Needed: 100,000 a year of a small piece that keeps a compression spring straight around a trailer jack's lock pin and ends the pin's pull.

- The pin is 9.5 mm in diameter.
- The spring is 16 mm outside, of 1.6 mm wire, and goes solid at about 21 mm.
- Below is a washer with a 10.5 mm hole, which rises with the pin. Above is a fixed tab with a 10 mm hole. They are 39 mm apart when the pin is locked.
- The pin leaves its catch after 8 mm of pull and would leave its lower guide after 13 mm. The pull must end safely between the two.
- A hard tug puts about 200 N on the stop.
- Rain and road spray.

The stop has to fall between 8 and 13 mm of pull. A 29 mm length in the 39 mm space gives 10 mm, so the pin is 2 mm clear of its catch and keeps 3 mm in its guide. The spring is never pressed below 29 mm, well short of solid.

Between the 9.5 mm pin and the spring's 12.8 mm inside there is room for a plain tube, 12 mm outside with a 1 mm wall. That leaves 0.25 mm a side on the pin and 0.4 mm a side to the spring. Its end also lands on steel all round the tab's 10 mm hole. A 200 N tug over 35 mm² is only 6 MPa, so mild steel S235 is ample.

It is sawn from drawn tube, tumbled to take off the burrs and zinc plated.

CAD program (CadQuery, mm):

```python
"""Spring guide."""

import cadquery as cq

SHEET = 4
PLATE_RISE = 12
PLATE_TOP = SHEET + PLATE_RISE
BRACKET_T = 5
FLOOR_TOP = PLATE_TOP + BRACKET_T
TAB_TOP = 70
LOCK_PULL = 10
COTTER_D = 3
LOCK_WASHER_T = 2
SPRING_Z = FLOOR_TOP + COTTER_D + LOCK_WASHER_T
SPRING_L = TAB_TOP - BRACKET_T - SPRING_Z
GUIDE_D, GUIDE_WALL, GUIDE_L = 12, 1, SPRING_L - LOCK_PULL  # guides the spring and ends the pull
bore = GUIDE_D - 2 * GUIDE_WALL
d = GUIDE_D
height = GUIDE_L

result = cq.Workplane("XY").circle(d / 2).circle(bore / 2).extrude(height)
```
